When a furnace lid is fully open, a hooked stay at each end pulls up against a rubber buffer. This part holds one buffer in the lower shell.

- It is carried by a vertical steel pad on the end wall, whose top edge is 8 mm below the hinge line.
- Buffer: 20 mm across, with an M6 stud 6 mm long on top. It hangs with its axis 15 mm from the pad and 137 mm in front of the hinge line, and its seat 12 mm below that line.
- Load: upward through the buffer, about 600 N as the lid lands when let go, and 700 N with 300 N on the handle; both are estimates to be tested.
- Above, the shell's rim has its underside 5.5 mm below the hinge line.
- Behind, the stay sweeps a radius of 123 mm about the hinge line. In front, a fibre sleeve begins at 152 mm.
- Warm, dry air inside the shell.
- Needed: 80 a year.

Between the buffer's seat and the rim there is only 6.5 mm of height, so the stop is a flat plate 6 mm thick. It tucks under the rim with 0.5 mm to spare and gives the buffer's 6 mm stud thread over its full length.

The plate is 22 mm wide and 26 mm long, so the 20 mm buffer is backed over its whole face. Its rear edge lies 126 mm in front of the hinge line, 3 mm clear of the swinging stay.

One end is welded to the pad. The buffer pushes 15 mm out from there, so at the worst load the plate bends with 700 × 15 = 10500 N mm. The pad backs only the lower 4 mm of that end, so I count a section modulus of 22 × 4² / 6 = 59 mm³, which makes 179 MPa, within S235's 235.

It is laser cut, then drilled and tapped M6. The two free corners are rounded to 3 mm. It is coated together with the shell.

The model, in CadQuery:

```python
"""Stay stop. The buffer hangs under z = 0, and the end at +x is welded to the strut pad."""

import cadquery as cq

SKIN = 1.5
CORNER_R = 3  # on cut plates
BODY_L = 1400
STAY_T = 10
STAY_STOP = 22
STAY_STOP_T = 6
STRUT_PAD_T = 5
PACKING_T = 10
STRUT_PAD_X = BODY_L / 2 - SKIN - STRUT_PAD_T
STAY_X = STRUT_PAD_X - PACKING_T - STAY_T / 2

stop = (
    cq.Workplane("XY", origin=(-STAY_STOP / 2, 0, 0))
    .box(STAY_STOP / 2 + STRUT_PAD_X - STAY_X, STAY_STOP, STAY_STOP_T, centered=(False, True, False))
    .edges("|Z and <X")
    .fillet(CORNER_R)
    .faces(">Z")
    .workplane(origin=(0, 0, 0))
    .hole(6)  # M6
)

result = stop
```
